Three cross-rails join the runners of a subsea vehicle's skid and hold its foam; one piece serves all three places, 18 a year. Measured across from the vehicle's centre line, the aluminium runners' inner faces are at −915 and +700 mm and their tops 100 mm above the ground; foam lies on the rails at that height, held by M16 bolts from below at −532, −292, −90, 150, 352 and 592, anodes take level M10 bolts at −432, −30 and 372, 69 mm above the ground, and a 100 mm wide bearer meets two of the rails at −775. At 3 g the foam spreads 4 kN along a rail, while on the sternmost a post at −725 brings down 6 kN and posts at −305 and 410 bring little; the rail must stay 30 mm off the ground and works in sea water at 800 m.

The runners are aluminium, so I weld in a 6061-T6 box tube, 50 × 50 × 8 mm, sawn square to 1,615 mm. Its top is flush with the runners and its underside 50 mm off the ground.

Spread foam load gives 4,000 × 1,615 / 8 = 808 N m. Less the bolt holes, the section modulus is about 11,400 mm³, so the stress is 71 MPa. The post, 190 mm from a runner, gives 870 N m at the nearest bolt hole, or 76 MPa. The moment peaks under the post at 1,006 N m, which is 61 MPa in the whole section, and the hole at −292, under the next post, bears 62 MPa. Both lie in metal that welding softens to a yield of about 110 MPa, so the rail holds.

All six 17.5 mm upright holes and three 11 mm cross holes go into every rail, drilled in one jig, though the sternmost needs none.

Welding closes both ends, and a sealed tube would face the full depth. So one side wall has two 10 mm holes near each end, a low one for water and a high one for air. They are 60 mm from the ends, because on one of the bearer's two rails that wall is the one it is welded to: at 80 mm its edge would be 5 mm from the holes' rims, and a 6 mm fillet would run into them. At 60 mm the gap is 25 mm.

The model, in build123d:

```python
"""Skid floor rail. x runs across the vehicle from its centre line; z = 0 is the tube's middle, 75 mm above the ground."""

import math
from collections import namedtuple
from functools import cache
from build123d import *

Y = Vector(0, 1, 0)
Z = Vector(0, 0, 1)
SIDES = (-1, 1)
CLEAR = {3: 3.4, 4: 4.5, 5: 5.5, 6: 6.6, 8: 9, 10: 11, 12: 13.5, 16: 17.5, 20: 22}
Box3 = namedtuple("Box3", "w h wall")
SKID = Box3(50, 50, 8)
FLOOD_D, FLOOD_IN = 10, 60  # flood holes and their distance from a member's end, clear of the bearer's weld
SKID_NEAR = -940
SKID_FAR = 725
ANODE_Y, ANODE_DROP = (-432, -30, 372), 6
BELLY_W = 440
BELLY_TIE = 120
BELLY_Y = [(BELLY_W + 2) * k + 30 for k in (-1, 0, 1)]
TIE_D = 16
Drill = namedtuple("Drill", "at along d depth major pitch thread sink", defaults=(0, 0, 0, 0))


def plain(at, along, d, depth, sink=0):
    """A drilled hole, of full diameter to depth; sink is the diameter of a countersink."""
    return Drill(Vector(at), Vector(along), d, depth, sink=sink)


def facing(origin, z_dir, x_dir=None):
    return Location(Plane(origin=origin, x_dir=x_dir, z_dir=z_dir))


def polar(radius, angle, z=0):
    return Vector(radius * math.cos(math.radians(angle)), radius * math.sin(math.radians(angle)), z)


def drill(holes):
    """Cuts the holes of a table, each with its drill's point; threads are plain at the major diameter."""
    cutters = []
    for h in holes:
        r = h.d / 2
        mouth = [(h.major / 2, -1), (h.major / 2, h.thread), (r, h.thread)] if h.major else [(h.sink / 2, 0), (r, h.sink / 2 - r)] if h.sink else [(r, -1)]
        side = Face(Wire.make_polygon([(u, 0, v) for u, v in [(0, mouth[0][1]), *mouth, (r, h.depth), (0, h.depth + 0.6 * r)]]))
        cutters.append(facing(h.at, h.along) * Solid.revolve(side, 360, Axis.Z))
    if cutters:
        add(cutters, mode=Mode.SUBTRACT)


Member = namedtuple("Member", "section a b holes start end mounts", defaults=((), 0, 0, ()))


def upright_holes(section, stations, d, y=0):
    return [plain((x, y, section.h / 2), -Z, d, section.h + 1) for x in stations]


def cross_holes(section, stations, d, z=0):
    return [plain((x, -section.w / 2, z), Y, d, section.w + 1) for x in stations]


def lying(section, a, b, holes=(), mounts=()):
    """A level member that is welded shut: near each end one side wall has a hole at its foot for the water and one at its head for the air."""
    level = section.h / 2 - section.wall - FLOOD_D / 2 - 1
    floods = [plain((x, section.w / 2, s * level), -Y, FLOOD_D, section.wall + 1) for x in (a + FLOOD_IN, b - FLOOD_IN) for s in SIDES]
    return Member(section, a, b, [*holes, *floods], mounts=mounts)


def member(m):
    with BuildPart() as tube:
        with BuildSketch(Plane.YZ.offset(m.a - m.section.w)):
            Rectangle(m.section.w, m.section.h)
            Rectangle(m.section.w - 2 * m.section.wall, m.section.h - 2 * m.section.wall, mode=Mode.SUBTRACT)
        extrude(amount=m.b - m.a + 2 * m.section.w)
        split(bisect_by=Plane((m.a, 0, 0), z_dir=polar(1, -m.start)))
        split(bisect_by=Plane((m.b, 0, 0), z_dir=-polar(1, -m.end)))
        drill([*m.holes, *m.mounts])
    return tube.part


SKID_ACROSS = (SKID_NEAR + SKID.w / 2, SKID_FAR - SKID.w / 2)
SKID_FLOOR_RAIL = lying(SKID, *SKID_ACROSS, upright_holes(SKID, [y + s * BELLY_TIE for y in BELLY_Y for s in SIDES], CLEAR[TIE_D]) + cross_holes(SKID, ANODE_Y, CLEAR[10], -ANODE_DROP))


@cache
def make_skid_floor_rail():
    return member(SKID_FLOOR_RAIL)


result = make_skid_floor_rail()
```
